- The fixed body of a hollow rotary actuator: it holds the motor's stator, the shaft's bearings and the gear's fixed ring.
- z = 0 is the pedestal's seat, with the output upward. The pedestal has a 118 mm bore, eight M6 threads on a 131 mm circle and room for a 142 mm flange.
- Gear: its fixed ring, 142 mm outside, lies at z = 10 and has a 108 mm recess, 2.5 mm deep. The M6 screws pass through it into the pedestal; a 5 mm pin clocks both.
- Shaft bearings, 58 × 7 mm: z = 23 to 30 and -4.5 to 2.5. A 55 × 4 mm seal lies between them.
- Stator: 102 mm, z = -21 to -1, windings 5 mm longer at each end.
- The magnets' cup turns round the rear bearing's housing, with a 63 mm bore.
- Brake: bolts on at z = -28 with three M3 on a 110 mm circle.
- Peak torque 430 N m; 200 a year.

Nearly every surface is round and has to run true to the shaft, so the frame is turned from 6061 bar, then milled and drilled. Aluminium also leads heat from the bonded stator into the pedestal.

The gear's 2 mm spigot and the front bearing's seat are cut in one chucking, so gear and shaft share an axis. The hub is 62 mm outside, which leaves 0.5 mm to the magnets' cup and a 2 mm wall round the bearings. A 7 mm web joins it to the outer wall, which is 8 mm thick round the stator and takes the M3 threads.

The 10 mm flange is simply clamped between gear and pedestal. Friction passes 8 × 14.5 kN × 0.15 × 65.5 mm / 1.4 = 810 N m, against 430. The pin's hole is a radial slot, 0.6 mm longer than wide, so the pin sets the angle and doesn't fight the spigot.

The part in FreeCAD (millimetres):

```python
"""Waist frame."""

import math
import FreeCAD as App
import Part
from FreeCAD import Vector

PITCH = {2: 0.4, 2.5: 0.45, 3: 0.5, 4: 0.7, 5: 0.8, 6: 1, 8: 1.25, 10: 1, 12: 1, 14: 1, 20: 1.5}
CLEARANCE = {2: 2.4, 2.5: 2.9, 3: 3.4, 4: 4.5, 5: 5.5, 6: 6.6}
LEAD_IN = 0.5
EDGE = 0.3
CENTRING = 0.01
EASY = 0.1
BEARING_SLIP = 0.02
PILOT = 2
CORE_FRONT = -1
PIN_SLOT = 0.6
BEARING_GAP = 0.5  # each side of the rear bearing's inner ring, to the frame and to the magnets' cup

# The actuator's axis is z, the output looks along +z, and z = 0 is the face that it is bolted down on.
od, body, flange, web = 142, 118, 10, 5
bolt, bolts, bolt_circle = 6, 8, 131
gear_length, output_d, wave_width = 42, 112, 13
shaft, collar, small_screw = 45, 7, 3
bearing_od, bearing_width, seal_od, seal_width = 58, 7, 55, 4
stator_od, stack, winding = 102, 20, 5

pin = min(bolt, 5)
pin_angle = 180 / bolts
gear_face = flange + gear_length
collar_top = gear_face - 1 - wave_width
hub_od = bearing_od + 4
hub_front = collar_top - collar - 1
hub_rear = CORE_FRONT - 4
rear_seat = hub_rear + bearing_width + BEARING_GAP
seal_seat = hub_front - bearing_width - 0.5 - seal_width
core_rear = CORE_FRONT - stack
frame_rear = core_rear - winding - 2
tie_circle = (body + stator_od) / 2
abutment = shaft / 2 + 1


def polar(radius, angle):
    return radius * math.cos(math.radians(angle)), radius * math.sin(math.radians(angle))


def circle_of(diameter, count, start=0):
    return [polar(diameter / 2, start + 360 * k / count) for k in range(count)]


def half_section(points):
    """The (radius, z) outline of a round piece; a third number chamfers that corner."""
    outline = []
    for i, (x, z, *size) in enumerate(points):
        corner = Vector(x, 0, z)
        if size:
            for other in (points[i - 1], points[(i + 1) % len(points)]):
                along = Vector(other[0], 0, other[1]) - corner
                along.normalize()
                outline.append(corner + along * size[0])
        else:
            outline.append(corner)
    return Part.Face(Part.makePolygon(outline + outline[:1]))


def turned(points):
    return half_section(points).revolve(Vector(0, 0, 0), Vector(0, 0, 1), 360)


def frame_blank():
    """The gear's spigot and the front bearing's seat are turned in one chucking."""
    spigot, body_r = output_d / 2 - 2 - CENTRING / 2, (body - EASY) / 2
    bearing, seal = (bearing_od + BEARING_SLIP) / 2, seal_od / 2
    return turned([
        (bearing, hub_front, EDGE), (hub_od / 2, hub_front, EDGE), (hub_od / 2, flange + PILOT), (spigot, flange + PILOT, EDGE), (spigot, flange),
        (od / 2, flange, LEAD_IN), (od / 2, 0, LEAD_IN), (body_r, 0), (body_r, frame_rear, LEAD_IN),
        (stator_od / 2, frame_rear, EDGE), (stator_od / 2, CORE_FRONT), (stator_od / 2 - 1, CORE_FRONT), (stator_od / 2 - 1, flange - web),
        (hub_od / 2, flange - web), (hub_od / 2, hub_rear), (bearing, hub_rear, EDGE), (bearing, rear_seat),
        (seal, rear_seat), (seal, rear_seat + BEARING_GAP), (abutment, rear_seat + BEARING_GAP),
        (abutment, seal_seat), (seal, seal_seat), (seal, hub_front - bearing_width, EDGE), (bearing, hub_front - bearing_width)])


def bolt_holes():
    return [Part.makeCylinder(CLEARANCE[bolt] / 2, flange, Vector(x, y, 0)) for x, y in circle_of(bolt_circle, bolts)]


def tie_screw_threads():
    r, drill_r = small_screw / 2, (small_screw - PITCH[small_screw]) / 2
    depth = 2 * small_screw + 3
    drilled = depth + 2.5 * PITCH[small_screw]
    tip = drilled + drill_r / math.tan(math.radians(140 / 2))
    thread = turned([(0, 0), (r, 0), (r, depth), (drill_r, depth), (drill_r, drilled), (0, tip)])
    return [thread.translated(Vector(x, y, frame_rear)) for x, y in circle_of(tie_circle, 3, 60)]


def pin_slot(circle, angle):
    c, r = PIN_SLOT / 2, pin / 2
    wire = Part.Wire([
        Part.LineSegment(Vector(-c, -r, 0), Vector(c, -r, 0)).toShape(),
        Part.Arc(Vector(c, -r, 0), Vector(c + r, 0, 0), Vector(c, r, 0)).toShape(),
        Part.LineSegment(Vector(c, r, 0), Vector(-c, r, 0)).toShape(),
        Part.Arc(Vector(-c, r, 0), Vector(-c - r, 0, 0), Vector(-c, -r, 0)).toShape()])
    slot = Part.Face(wire).extrude(Vector(0, 0, flange))
    x, y = polar(circle / 2, angle)
    slot.Placement = App.Placement(Vector(x, y, 0), App.Rotation(Vector(0, 0, 1), angle))
    return slot


frame = frame_blank()
frame = frame.cut([pin_slot(bolt_circle, pin_angle)] + bolt_holes() + tie_screw_threads())

result = frame
Part.show(result)
```
